The tail of a metal bird is a narrow box that swings on the body. Its two sides, one design for both, carry its top sheets and its pivot.

Datum: pivot; x down the tail, y toward the back, mm.
- Pivot: fixed journal, 3.95 diameter and 2.3 long; needs 0.3 of end play.
- A block joins the two sides from x 8.5 to 24, with its top at y 4.6. An M2 screw enters it at (16.2, 2.1).
- The top sheets lie at y 4.6 and reach x 55.5; support them nearly to the end.
- On one side a drive rod acts at (20.5, -4.7) through a pin with a 4.02 spigot, 1.8 long, and a 5.5 flange. The rod runs about 9.6 mm out from the flange's seat, with 18 N at stall.
- It swings about 17°, up to five times a second. Visible, indoors.
- 2,000 a year.

The pivot's journal leaves 2.0 mm for the plate once its end play is taken off. At that thickness I laser-cut stainless 304 and ream the pivot and the pin's seat to 4.0 mm. It is passivated, with no coating in the running hole.

The upper edge is straight at y 4.6 from near the pivot to x 52, level with the block, so the top sheets lie flat along almost their whole length. Below it the plate tapers toward the tip, with a window and a slot to save moving weight.

At x 20.5 the lower edge drops to about -8, to leave over 1 mm of metal round the pin's seat. That depth also resists the rod's twist: 18 x 9.6 = 173 N mm over roughly 9 x 2² / 6 = 6 mm³ is about 30 MPa, with the block's screw close by.

The pin's hole is cut in both plates, though only one uses it. That keeps a single flat piece, which is fitted the same way round on both sides; turned over, its outline and holes would not line up.

The part in OpenSCAD (millimetres):

```openscad
// Tail side.

$fn = 96;

M2_CLEAR = 2.2;
PIVOT_D = 4;
LINK_T = 2;
TAIL_TOP = 4.6;
TAIL_PIN = [20.5, -4.7];
// corners are [x, y, radius]; without a radius the arc is as large as fits
TAIL_SIDE = [
    [-3.4, -3.4, 3.4], [-3.4, 3.4, 3.4], [2, 3.4, 2], [5, TAIL_TOP, 2],
    [52, TAIL_TOP, 0.6], [52, 3, 0.6], [41, 0.2], [38, -1.3, 1],
    [34.5, -2, 1], [24, -8.3], [18.8, -8.1], [15, -2.8], [8, -1.2], [3.5, -3.4]
];
TAIL_WINDOW = [[24.5, -4.8, 0.8], [24.8, 1.8, 0.8], [34.5, 1, 0.8]];
TAIL_SLOT = [[36.7, 2.1], [41.3, 2.3], 1.5];
CORE_T = 5;
CORE_SCREW = 16.2;

ARC_STEPS = 24;
eps = 0.01;

// Longest cut at a corner along a side that it shares with another corner.
function room(want, other, length) =
    other < want ? length - min(other, length / 2) : max(length / 2, length - other);

// Points of an arc that starts at p - cut along heading and turns by turn.
function corner_arc(p, heading, turn, cut) =
    let (
        r = cut / tan(turn / 2),
        start = p - cut * [cos(heading), sin(heading)],
        centre = start + r * [-sin(heading), cos(heading)]
    )
    [for (i = [0 : ARC_STEPS])
        let (a = heading + turn * i / ARC_STEPS)
        centre + r * [sin(a), -cos(a)]];

// A face inside corners that are rounded by tangent arcs.
module rounded(corners) {
    count = len(corners);
    points = [for (c = corners) [c[0], c[1]]];
    sides = [for (k = [0 : count - 1]) points[(k + 1) % count] - points[k]];
    lengths = [for (s = sides) norm(s)];
    turns = [for (k = [0 : count - 1])
        let (before = sides[(k + count - 1) % count])
        atan2(cross(before, sides[k]), before * sides[k])];
    wants = [for (k = [0 : count - 1])
        len(corners[k]) > 2 ? corners[k][2] * tan(abs(turns[k]) / 2) : 1e6];

    polygon([for (k = [0 : count - 1])
        let (
            prev = (k + count - 1) % count,
            next = (k + 1) % count,
            cut = min(wants[k],
                      room(wants[k], wants[prev], lengths[prev]),
                      room(wants[k], wants[next], lengths[k])),
            heading = atan2(sides[prev][1], sides[prev][0])
        )
        each corner_arc(points[k], heading, turns[k], cut)]);
}

// A strip with round ends from a to b.
module band(a, b, width) {
    hull()
        for (p = [a, b])
            translate(p) circle(d = width);
}

module tail_side() {
    difference() {
        linear_extrude(LINK_T) rounded(TAIL_SIDE);

        translate([0, 0, -eps])
            linear_extrude(LINK_T + 2 * eps) {
                rounded(TAIL_WINDOW);
                band(TAIL_SLOT[0], TAIL_SLOT[1], TAIL_SLOT[2]);
                for (p = [[0, 0], TAIL_PIN])
                    translate(p) circle(d = PIVOT_D);
                translate([CORE_SCREW, TAIL_TOP - CORE_T / 2])
                    circle(d = M2_CLEAR);
            }
    }
}

tail_side();
```
